- Holds a wheel gearmotor across a dry hull and sets the tension of its chain.
- Datum: the motor's axis and mounting face; distances forward run toward the sprocket.
- Motor: 42 mm body, 28 mm pilot 2 mm long, 12 mm shaft, four M4 threads on a 35 mm circle at 45°.
- Hull: flat pads 22 mm below the axis, with M4 threads 31.5 mm to each side and 5 mm forward.
- The chain's pin ends run 11.2 mm forward of the mounting face.
- The motor must shift 1 mm each way along the chain.
- Peak load: 15 N m of torque and 650 N of chain pull, level and square to the axis.
- Dry and greasy. 20 a year.

The chain leaves 11.2 mm in front of the motor, so the plate is 10 mm thick and clears the pins by 1.2 mm. An M4 head standing on it would hit the chain; the four heads are therefore sunk 4.4 mm.

It is milled from 6061. The motor's pilot, 28 mm and 2.5 mm deep, is cut in the same set-up as the outline, which keeps the axis true to the foot.

The body is 46 mm wide for a 42 mm motor. At the foot it widens to 77 mm with ears 10 mm high, where screws can be reached from above. Their slots are 6.5 x 4.5 mm, which gives the 1 mm each way.

The slots hold by friction: two M4 at about 3.5 kN and 0.15 give 1,050 N against the chain's 650 N. That is for clean faces; greasy ones, at about 0.10, give only 700 N, which leaves next to nothing in hand. Foot and pads must therefore be degreased before the screws are tightened, and again whenever the chain is reset.

A bare M4 head bears on only 9 to 14 mm² beside its slot. That is 260 to 410 MPa, and 6061 yields at about 275 MPa, so the head can sink in and lose its preload. Each foot screw therefore has a steel washer 8 mm across and 0.5 mm thick, which brings the pressure down to about 140 MPa.

That washer also sets the body's width. With the motor moved 1 mm, one washer reaches in to 26.5 mm from the axis. The 3.2 mm fillet between body and ear ends at 26.2 mm, so the washer lies flat; on a body 48 mm wide the fillet would run out to 27.2 mm and tilt it.

CAD program (build123d, mm):

```python
"""Drive bracket."""

import math
from build123d import *

CLEARANCE = {2: 2.4, 3: 3.4, 4: 4.5, 5: 5.5, 6: 6.6}
COUNTERBORE = {2: 4.3, 3: 6.5, 4: 8.0}
BOSS_TOP = 42
AXLE_Z = 64
HEAD_SINK = 4.4  # counterbores for M4 heads
DRIVE_PLATE = 10
DRIVE_FEET = 31.5
DRIVE_BOLTS = 17.5
DRIVE_EAR = 10


def chamfered(corners):
    """The corners of a half section as points of the XZ plane, chamfers cut."""
    spots, points = [Vector(c[0] / 2, 0, c[1]) for c in corners], []
    for k, corner in enumerate(corners):
        near = (spots[k - 1], spots[(k + 1) % len(spots)])
        points += [spots[k] + (p - spots[k]).normalized() * corner[2] for p in near] if len(corner) > 2 else [spots[k]]
    return points


def half_section(corners):
    return Face(Wire.make_polygon(chamfered(corners)))


def outline(corners, plane=Plane.XY):
    """A closed outline through (x, y) or (x, y, radius) corners."""
    with BuildSketch() as sketch:
        Polygon(*[c[:2] for c in corners], align=None)
        for x, y, radius in (c for c in corners if len(c) > 2):
            fillet(sketch.vertices().sort_by_distance((x, y, 0))[0], radius)
    face = sketch.face()
    return plane * (face if face.normal_at().Z > 0 else -face)


def facing(point, way):
    """The mouth of a hole in a face that looks along way."""
    return Location(Plane(point, x_dir=(0, 1, 0) if way[0] else (1, 0, 0), z_dir=way))


def cut_round(corners):
    add(Solid.revolve(half_section(corners), 360, Axis.Z), mode=Mode.SUBTRACT)


def bored_hole(size, depth, sink, above=0):
    cut_round([(0, above), (COUNTERBORE[size], above), (COUNTERBORE[size], -sink), (CLEARANCE[size], -sink), (CLEARANCE[size], -depth), (0, -depth)])


def polar(radius, count, start=0):
    return [(radius * math.cos(a), radius * math.sin(a)) for a in (math.radians(start + 360 * k / count) for k in range(count))]


def at(z, spots, below=False):
    return [Location((x, y, z), (180 * below, 0, 0)) for x, y in spots]


DRIVE_SCREWS = polar(DRIVE_BOLTS, 4, 45)

foot = BOSS_TOP - AXLE_Z
with BuildPart() as bracket:
    # the body is narrow enough for the foot screws' 8 mm washers to clear its fillets
    half = [(DRIVE_FEET + 7, foot), (DRIVE_FEET + 7, foot + DRIVE_EAR, 2), (23, foot + DRIVE_EAR, 3.2), (23, 24, 20)]
    extrude(outline(half + [(-c[0], *c[1:]) for c in half[::-1]]), DRIVE_PLATE)
    with Locations(facing((0, 0, 0), (0, 0, -1))):
        cut_round([(0, 0), (28, 0), (28, -2.5), (16, -2.5), (16, -DRIVE_PLATE), (0, -DRIVE_PLATE)])
    with Locations(at(DRIVE_PLATE, DRIVE_SCREWS)):
        bored_hole(4, DRIVE_PLATE, HEAD_SINK)
    with BuildSketch(Plane.XZ.offset(-foot - DRIVE_EAR)):  # slots set the chain's tension
        with Locations([(side * DRIVE_FEET, DRIVE_PLATE / 2) for side in (-1, 1)]):
            SlotOverall(6.5, CLEARANCE[4])
    extrude(amount=DRIVE_EAR, mode=Mode.SUBTRACT)

result = bracket.part
```
